A toy's turning millstone drives a push rod through one upright pin. Heights are from the underside of the stone's top disc.

- Top disc: 0 to 3 mm, with a 4.55 mm hole. The pin may not stand above it except where the rod turns.
- Discs below: 3.25 mm holes in line with it, at least 9 mm deep.
- Rod end: a barrel 7.2 mm high with a 3.25 mm bore, which rests on the top disc and needs 0.4 mm of end play.
- Collar above: 2.8 mm high, with a 2.35 mm bore and a 0.3 mm lead-in. It is pushed on by hand and keeps the rod end in place.

The wood varies by 0.1 mm a sheet, and the end play should hardly notice. If a child leans on the far end of the rod, the barrel bends the pin with 606 N mm. A sideways push gives 20 N. Each kit has one, so 20,000 a year, indoors.

Bending sets the diameter. At 3 mm the pin sees 606 / 2.65 = 229 MPa, which cold-worked C10C bears with little to spare. At 2.4 mm it would be 447 MPa, too much for this steel.

A boss, 4.6 mm across and 3 high, fills the top disc and stands on the disc below. Height is therefore counted from one seat, and only one sheet's tolerance reaches the end play. Below the boss a 3 mm leg goes 9 mm down into the stone, so that a thin top disc need not hold the bending alone.

The upper shank is 3 mm up to a height of 10.6 mm: disc, barrel and 0.4 mm of play. A short cone then leads down to 2.4 mm and stops the collar, whose top ends level with the pin.

The pin is cold-formed from wire, nickel plated, and knurled on the boss and under the collar. Chamfers of 0.3 mm help it in.

CAD program (CadQuery, mm):

```python
"""Crank pin."""

import cadquery as cq

T = 3  # bought at 2.9 to 3.1
END_PLAY = 0.4  # under a collar that is pushed home against its pin's step
WIRE_D, WIRE_CHAMFER = 2.4, 0.3  # the rod, and the pins' ends
PIN_D = 3  # a pin's shank, which steps down to its end where the collar stops
PIN_HEAD_D = 4.6
CRANK_LEG = 3 * T  # below the crank pin's boss, which fills the top disc
COLLAR_H = 2.8
BORE_LEAD = 0.3
BARREL_FOOT = 3
BARREL_TOP = 4.2
COLLAR_ON_UPRIGHT = T + BARREL_FOOT + BARREL_TOP + END_PLAY  # only one sheet lies between seat and step
CRANK_PIN_L = COLLAR_ON_UPRIGHT + COLLAR_H


def stepped_shank(step, length):
    """The shank that the rod end runs on, the cone that the collar's lead-in seats on, and the end that it grips."""
    return (
        cq.Workplane("XZ")
        .polyline([
            (0, 0),
            (PIN_D / 2, 0),
            (PIN_D / 2, step),
            (WIRE_D / 2, step + BORE_LEAD),
            (WIRE_D / 2, length - WIRE_CHAMFER),
            (WIRE_D / 2 - WIRE_CHAMFER, length),
            (0, length),
        ])
        .close()
        .revolve(360, (0, 0, 0), (0, 1, 0))
    )


head = cq.Workplane("XY").circle(PIN_HEAD_D / 2).extrude(T).faces(">Z").edges().chamfer(WIRE_CHAMFER)
leg = cq.Workplane("XY").circle(PIN_D / 2).extrude(-CRANK_LEG).faces("<Z").edges().chamfer(WIRE_CHAMFER)

result = head.union(leg).union(stepped_shank(COLLAR_ON_UPRIGHT, CRANK_PIN_L))
```
